- The spinning disc that carries six free-swinging blades under a robotic mower.
- Datum: spindle axis, at the face of the drive hub; depths downward.
- Hub: 44 mm across, with three M4 threads at 13 mm radius. The 8 mm motor shaft stands 2.5 mm below its face.
- The hub's long screws also clamp a bearing's inner ring, 35 mm bore, whose upper face is 14 mm down.
- Blades: pivots at 95 mm radius, 60 degrees apart. Each M4 shoulder screw seats 13.4 mm down, with 7 mm of thread, and is changed often.
- Each blade is 18 mm wide, weighs 3.1 g and reaches 35 mm from its pivot. It must swing right round.
- An idling disc below has ribs that rise to 10.5 mm down, between 34 and 50 mm radius.
- A fixed guard is 11 mm above the datum.
- Speed 2,400 rpm, in wet grass with stones. 10,000 a year.

The blades run 14 mm below the hub, with a bearing and ribs between, so the carrier is a dish. It is flat at the hub, falls by 8 mm and is flat again round the pivots. The wall is 3 mm and the outside 206 mm across, with an upturned rim that stiffens the edge.

Each blade pulls outward with 0.0031 kg × 251² × 0.108 m = 21 N. PA6-GF30 carries that easily and takes knocks from stones. Threads cut in plastic would wear with each blade change, so bosses with 5.6 mm holes take brass inserts. Six ribs run out to those bosses.

In the middle, a short tube reaches down to the bearing's inner ring, with three screw bosses inside it. The screws thus clamp through the tube, not the dish. An 8.1 mm hole centres the carrier on the shaft. A two-plate mould, gated at the rim, forms it all.

CAD program (build123d, mm):

```python
"""Blade carrier. The origin is on the spindle axis, 79 mm below the drive hub's face; z points up."""

import math
from functools import cache
from build123d import *

WALL = 3  # of the dish
DRAFT = 1


def polar(radius, degrees, about=(0, 0)):
    return about[0] + radius * math.cos(math.radians(degrees)), about[1] + radius * math.sin(math.radians(degrees))


M4_INSERT_D = 5.6
CUT_Z = 65
BLADES = 6
BLADE_PIVOT_R = 95
CAP_SCREW_R = 13
SKID_BEARING_Z = 58
CARRIER_Z = 79
SPINDLE_D = 8


def rounded(corners):
    """A face from corners (u, v) or (u, v, radius)."""
    with BuildSketch(mode=Mode.PRIVATE) as sketch:
        with BuildLine():
            FilletPolyline(*[c[:2] for c in corners], radius=[c[2] if len(c) > 2 else 0 for c in corners], close=True)
        make_face()
    face = sketch.sketch.face()
    return face if face.normal_at().Z > 0 else -face


def peg(d, at, z0, z1, draft=0.0):
    """An upright round of diameter d at z0 that narrows toward z1 by its draft."""
    plane, d1 = Plane((*at[:2], z0), z_dir=(0, 0, z1 - z0)), d - 2 * abs(z1 - z0) * math.tan(math.radians(draft))
    return Solid.make_cone(d / 2, d1 / 2, abs(z1 - z0), plane) if draft else Solid.make_cylinder(d / 2, abs(z1 - z0), plane)


def shifted(before, here, after, by):
    """The corner of a line that runs that far to the left of the one through these three."""
    a, b = (Vector(0, 0, 1).cross(Vector(q[0] - p[0], q[1] - p[1])).normalized() for p, q in ((before, here), (here, after)))
    place, radius = Vector(*here[:2]) + (a + b) * by / (1 + a.dot(b)), here[2] if len(here) > 2 else 0
    return place.X, place.Y, radius and max(radius - math.copysign(1, a.cross(b).Z) * by, 0.5)


def inset(corners, by):
    """The corners of an outline that lies that far inside an anticlockwise one."""
    return [shifted(*three, by) for three in zip([corners[-1], *corners], corners, [*corners[1:], corners[0]])]


def stacked(levels, plane=Plane.XY):
    """A solid that runs straight from outline to outline; each level is (height, corners)."""
    return Solid.make_loft([plane.offset(z) * rounded(corners).outer_wire() for z, corners in levels], ruled=True)


def drafted(corners, z0, z1, draft=DRAFT, plane=Plane.XY):
    """A prism with that outline at z0, which narrows toward z1 by its draft."""
    return stacked([(z0, corners), (z1, inset(corners, abs(z1 - z0) * math.tan(math.radians(draft))))], plane)


def rib(start, end, z0, z1, thick=2.2, draft=0.6, plane=Plane.XY):
    """A rib from start to end in plan, that thick at its root z0."""
    a, b = Vector(*start), Vector(*end)
    side = Vector(0, 0, 1).cross(b - a).normalized() * thick / 2
    return drafted([(p.X, p.Y) for p in (a - side, b - side, b + side, a + side)], z0, z1, draft, plane)


def turned(profile, plane=Plane.XY):
    """A body of revolution from corners (radius, height) about the plane's normal."""
    return plane * Solid.revolve(Plane.XZ * rounded(profile), 360, Axis.Z)


def spaced(count, radius, start=0, about=(0, 0)):
    return [polar(radius, start + k * 360 / count, about) for k in range(count)]


def cap_screws():
    return spaced(3, CAP_SCREW_R, -90)


def blade_pivots():
    return spaced(BLADES, BLADE_PIVOT_R, 90)


BLADE_SEAT_Z = CUT_Z + 0.6


@cache
def make_blade_carrier():
    top, seat, bearing = CARRIER_Z, BLADE_SEAT_Z, SKID_BEARING_Z + 7
    with BuildPart() as carrier:
        add(turned([(0, top), (32, top, 10), (68, seat + 5.5, 10), (100.5, seat + 5.5), (100.7, seat + 9), (102.8, seat + 9), (103, seat + 2.5),
                    (67.5, seat + 2.5, 13), (31.5, top - WALL, 7), (0, top - WALL)]))
        add(turned([(17.5, bearing), (19.5, bearing), (19.8, top - 1), (17.2, top - 1)]))  # bears on the inner ring of the skid's bearing
        add([peg(12.4, p, seat + 2.5, seat, 3) for p in blade_pivots()] + [peg(12.4, p, seat + 2.5, seat + 10, 1) for p in blade_pivots()])
        add([peg(10, p, bearing + 0.3, top - 1, -0.6) for p in cap_screws()])
        add([rib(polar(52, a), polar(BLADE_PIVOT_R - 3.5, a), seat + 5, seat + 9.2,
                 2.2).cut(turned([(0, 60), (68, 60), (68, seat + 4), (32, top - 1.5), (0, top - 1.5)])).solid() for a in range(30, 390, 360 // BLADES)])
        add([peg(M4_INSERT_D, p, seat, seat + 8).fuse(peg(4.3, p, seat, seat + 10)) for p in blade_pivots()] + [peg(4.6, p, bearing, top, 0.6) for p in cap_screws()]
            + [peg(SPINDLE_D + 0.1, (0, 0), top - 5, top)], mode=Mode.SUBTRACT)
    return carrier.part


result = make_blade_carrier()
```
